Under the boiler of our vacuum pump sits a heater that needs a guard round it. The same piece is the foot on which the pump, up to 25 kg, stands during service.

Measure heights from the bench. The casing above is 184 mm outside and 180 mm inside, and its lower edge is at 48 mm. The heater's clamp plate, 168 mm across, must drop out downward.

On the foreline side a copper strap 8 mm thick passes through. Its inner end is an upright toe from 14 to 48 mm high, pushed in from outside 0.5 mm low, then raised. The strap senses temperature and must not touch this piece. Two heater leads pass at 14 mm height, 28° clockwise and 21° anticlockwise of the strap seen from above, in grommets made for 8 mm holes in 1.5 mm sheet.

The boiler runs at 240 °C. Yearly need: 300.

A short round wall with a turned-in foot does both jobs. It is spun from 1.5 mm 304, which suits the grommets, welds to the casing and needs no coating near the hot boiler. Standing weight is no problem: 245 N on π x 181.5 x 1.5 = 855 mm² is 0.3 MPa.

The wall is 183 mm outside and 180 mm inside, so its top edge meets the casing's. At the bottom it turns inward to a 170 mm opening. That stiffens the edge and gives a rounded foot, yet the 168 mm clamp plate still passes with 1 mm a side. The inside corner radius is 4.5 mm, three thicknesses, for spinning.

The strap's slot is 10 mm wide, 1 mm clear a side. It runs from 13 mm up through the top edge, because the whole upright toe has to enter sideways. The two 8 mm lead holes lie above the corner radius, on straight wall.

The part in CadQuery (millimetres):

```python
"""Skirt."""

from math import cos, radians, sin
import cadquery as cq

WALL = 2
LOWER_R = 92
BORE_R = LOWER_R - WALL
BOILER_Z = 48
SPIN_R = 3  # corner radius of a spun piece, in thicknesses
SKIRT_T = 1.5
SKIRT_LIP_R = 85
LEAD_ANGLES, LEAD_Z, GROMMET_HOLE = (152, 201), 14, 8
STRAP_T = 8
STRAP_FOOT = (14, 28)
STRAP_PLAY = 1


def polar(r, angle, z=0):
    return cq.Vector(r * cos(radians(angle)), r * sin(radians(angle)), z)


inner_r = SPIN_R * SKIRT_T
outer_r = inner_r + SKIRT_T
bend_x = BORE_R - inner_r

result = (
    cq.Workplane("XZ")
    .moveTo(SKIRT_LIP_R, 0)
    .lineTo(bend_x, 0)
    .tangentArcPoint((BORE_R + SKIRT_T, outer_r), relative=False)
    .lineTo(BORE_R + SKIRT_T, BOILER_Z)
    .lineTo(BORE_R, BOILER_Z)
    .lineTo(BORE_R, outer_r)
    .tangentArcPoint((bend_x, SKIRT_T), relative=False)
    .lineTo(SKIRT_LIP_R, SKIRT_T)
    .close()
    .revolve(360, (0, 0, 0), (0, 1, 0))
)

for a in LEAD_ANGLES:
    lead = cq.Plane(origin=polar(LOWER_R, a, LEAD_Z), normal=polar(1, a))
    result = result.cut(cq.Workplane(lead).circle(GROMMET_HOLE / 2).extrude(-2 * WALL))

result = result.cut(
    cq.Workplane("XY", origin=(-BORE_R, 0, STRAP_FOOT[0] - STRAP_PLAY))
    .box(4 * WALL, STRAP_T + 2 * STRAP_PLAY, BOILER_Z, centered=(True, True, False))
)
```
